Each end of a swinging tool-box tray needs a panel that carries three pivots. There are two trays, so 160,000 panels a year.

The tray is a channel of bare 0.4 mm steel, 96 mm wide and 46 mm high outside, its rims folded inward 5 mm deep. The panel closes it from inside, outer face flush. From the tray's centre line and underside, the pivots stand 25 mm up: one in the middle for a link and the carrying handle, one 39 mm toward the box's middle for a second link, and one 39 mm the other way for the lid's hinge. Seen from outside, left and right swap between the tray's two ends.

All three take rivets with a 6 mm shoulder outside and a 4 mm tail set inside. Links sweep the outer face, which is painted 0.06 mm thick. In a hard lift, link and handle nearly cancel and leave about 45 N sideways on the middle pivot. The lid rests on the top edge, and fingers pass over it.

The three pivots lie in a symmetric row at one height, so a symmetric panel fits either end of either tray. That means one die, one stock item and no wrong-handed panel at the welder.

I make it from 0.6 mm DC01 in a progressive die. All pivots are embossed and pierced in one stroke, which fixes the spacing of the links. Each has a boss 1 mm high, flat over 8 mm, to seat the rivet's shoulder and keep the links off the paint. Holes are 4.4 mm, so a painted 4 mm tail still enters. The outer bosses end 2 mm before the side bends.

Flanges 13 mm wide on three sides lie inside the channel for spot welding; that width suits the electrodes. They are separate at the corners and stop below the channel's folded rims. The top edge turns in 7 mm and is hemmed for the fingers, which also stiffens the panel against the sideways load.

The part in CadQuery (millimetres):

```python
"""Tray end."""

import math

import cadquery as cq

RIM_Z = 111
TRAY_T = 0.4
END_T = 0.6
HEM = 5  # depth of the channel's folded rims
TRAY_W, TRAY_H = 96, 46
WELD_FLANGE, END_RIM, RIM_HEM, END_R = 13, 7, 4, 1  # flanges, turned-in rim, its hem, inside radius
FLANGE_INSET, FLANGE_CORNER, HEM_GAP = 1, 2, 0.5
BOSS_D, BOSS_H = 8, 1  # embossed round each pivot hole, to keep the links and the lid's hinge off the paint
LINK_PITCH = 39
HIGH_Z = 136
TAIL_HOLE = 4.4


def hem(profile, x, y, t, length):
    """Adds an open hem to the profile being drawn, from the sheet's outer face at (x, y) round to its inner face."""
    end = y - (length - 1.5 * t)
    return (
        profile.threePointArc((x - 1.5 * t, y + 1.5 * t), (x - 3 * t, y))
        .lineTo(x - 3 * t, end)
        .lineTo(x - 2 * t, end)
        .lineTo(x - 2 * t, y)
        .threePointArc((x - 1.5 * t, y + 0.5 * t), (x - t, y))
    )


def end_layout(width, height, shell_t):
    """The flat web of an end panel (half width, bottom, top), and its flanges' roots (half length; the side ones' start and end)."""
    bend = END_R + END_T
    x, low = width / 2 - shell_t - bend, shell_t + bend
    return (x, low, height - bend), (x - FLANGE_INSET, low + FLANGE_INSET, height - HEM - HEM_GAP)


TRAY_HOLES = [(k * LINK_PITCH, HIGH_Z - RIM_Z) for k in (-1, 0, 1)]
width = TRAY_W
height = TRAY_H
shell_t = TRAY_T
holes = TRAY_HOLES

(x, low, top), (u, a, b) = end_layout(width, height, shell_t)
panel = cq.Workplane("XY").center(0, (low + top) / 2).rect(2 * x, top - low).extrude(END_T)

cone = cq.Solid.makeCone(BOSS_D / 2, BOSS_D / 2 + BOSS_H, BOSS_H, cq.Vector(0, 0, -BOSS_H))
bosses = cq.Workplane("XY").pushPoints(holes).eachpoint(lambda loc: cone.moved(loc))
panel = (
    panel.union(bosses)
    .cut(bosses.translate((0, 0, END_T)))
    .cut(cq.Workplane("XY").pushPoints(holes).circle(TAIL_HOLE / 2).extrude(-BOSS_H))
)

bend = END_R + END_T
s = math.sqrt(0.5)
for start, end, rim in (((-u, low), (u, low), False), ((x, a), (x, b), False), ((-x, b), (-x, a), False), ((u, top), (-u, top), True)):
    along = cq.Vector(*start) - cq.Vector(*end)
    tip = END_RIM - 1.5 * END_T if rim else WELD_FLANGE
    profile = (
        cq.Workplane(cq.Plane(cq.Vector(*end), cq.Vector(0, 0, 1).cross(along), along))
        .moveTo(0, 0)
        .threePointArc((bend * s, bend - bend * s), (bend, bend))
        .lineTo(bend, tip)
    )
    if rim:
        profile = hem(profile, bend, tip, END_T, RIM_HEM)
    else:
        profile = profile.lineTo(END_R, tip)
    flange = (
        profile.lineTo(END_R, bend)
        .threePointArc((END_R * s, bend - END_R * s), (0, END_T))
        .close()
        .extrude(along.Length)
    )
    panel = panel.union(flange)

# the corners of the weld flanges
panel = panel.edges(">Z").filter(lambda e: e.Length() < 2 * END_T).chamfer(FLANGE_CORNER)

result = panel
```
